- Lower bearing of a small servo's output shaft, pressed into a plastic deck. It also takes any push on the shaft and holds up a gear that turns loosely on it, during assembly and in service.
- Datum: shaft axis at the deck's top face, z up.
- Deck seat: 2.4 mm reamed, from z = -2.0 to 0, in glass-filled nylon.
- Shaft: 1.17 mm up to z = 0.24, then a 118° cone to 1.57 mm at z = 0.36, and 1.57 mm above. The cone must seat at this height.
- Loose gear: bore 1.6 mm, underside to rest at z = 2.0.
- A neighbouring wheel's teeth pass 1.365 mm from the axis, between z = 0.8 and 1.75.
- The potentiometer's shaft begins at z = -2.4.
- Load: 20 N sideways at stall. The shaft swings within ±95°, with constant small corrections, greased.
- Yearly need: 50,000.

A slow, swinging, greased shaft under 20 N suits a plain bronze bearing. The part is round throughout, so it is turned from phosphor bronze bar.

The bore is 1.2 mm, which gives the shaft 0.03 mm of play. It runs parallel for 2.25 mm, so the pressure is 20 / (1.17 x 2.25) = 7.6 MPa.

The upper part is drilled out to 1.7 mm, and the drill's own point leaves the 118° thrust cone. It also guides the spindle into the bore. A push passes through a 3.8 mm flange, 0.4 mm thick, onto the deck, so the press fit does not carry it. That fit is 0.025 mm, with a tapered start.

The neck rises to z = 2.0 as a shelf for the loose gear. At 2.4 mm across it clears the neighbouring wheel by 0.165 mm, so it cannot be much thicker.

CAD program (CadQuery, mm):

```python
"""Deck bush. Bears the end of the output's spindle. Its cone leads the spindle in and takes a push on the shaft; the loose gear rests on its neck.
Built up from its lower end at z = 0, so the deck's top face is at z = 2.0 here."""

import math
import cadquery as cq

FIT = 0.1
SHORT_LEAD_IN = 0.2
DECK_Z = 15.2
DECK_T = 1.0
BUSH_SEAT_D = 2.4
BUSH_BOSS_L = 1.0
WHEEL_Z = {1: 17.0, 2: 18.2, 3: 19.7, 4: 21.5}  # each at the bottom of its end play
BUSH_BORE, BUSH_NECK_D, BUSH_NECK_BORE, BUSH_PRESS = 1.2, 2.4, 1.7, 0.025
BUSH_FLANGE_D, BUSH_FLANGE_T = 3.8, 0.4
BUSH_Z = DECK_Z - BUSH_BOSS_L
THRUST_Z = DECK_Z + DECK_T + BUSH_FLANGE_T  # the neck's bore ends here, in the drill's cone


def bush_profile():
    """The deck bush's outside as (radius, height): seat with its lead-in, flange, and the neck that rises past the neighbouring wheel."""
    seat_r, seat_l, flange_top = (BUSH_SEAT_D + BUSH_PRESS) / 2, BUSH_BOSS_L + DECK_T, THRUST_Z - BUSH_Z
    return [(seat_r - FIT, 0), (seat_r, SHORT_LEAD_IN), (seat_r, seat_l), (BUSH_FLANGE_D / 2, seat_l), (BUSH_FLANGE_D / 2, flange_top),
            (BUSH_NECK_D / 2, flange_top), (BUSH_NECK_D / 2, WHEEL_Z[2] - BUSH_Z)]


def drill_point(d):
    return d / 2 / math.tan(math.radians(59))


profile = bush_profile()
length, cone_top = profile[-1][1], THRUST_Z - BUSH_Z
cone_bottom = cone_top - drill_point(BUSH_NECK_BORE) + drill_point(BUSH_BORE)  # where the drill's cone meets the bore

result = (
    cq.Workplane("XZ")
    .polyline([
        (BUSH_BORE / 2, 0),
        *profile,
        (BUSH_NECK_BORE / 2, length),
        (BUSH_NECK_BORE / 2, cone_top),
        (BUSH_BORE / 2, cone_bottom),
    ])
    .close()
    .revolve(360, (0, 0, 0), (0, 1, 0))
)
```
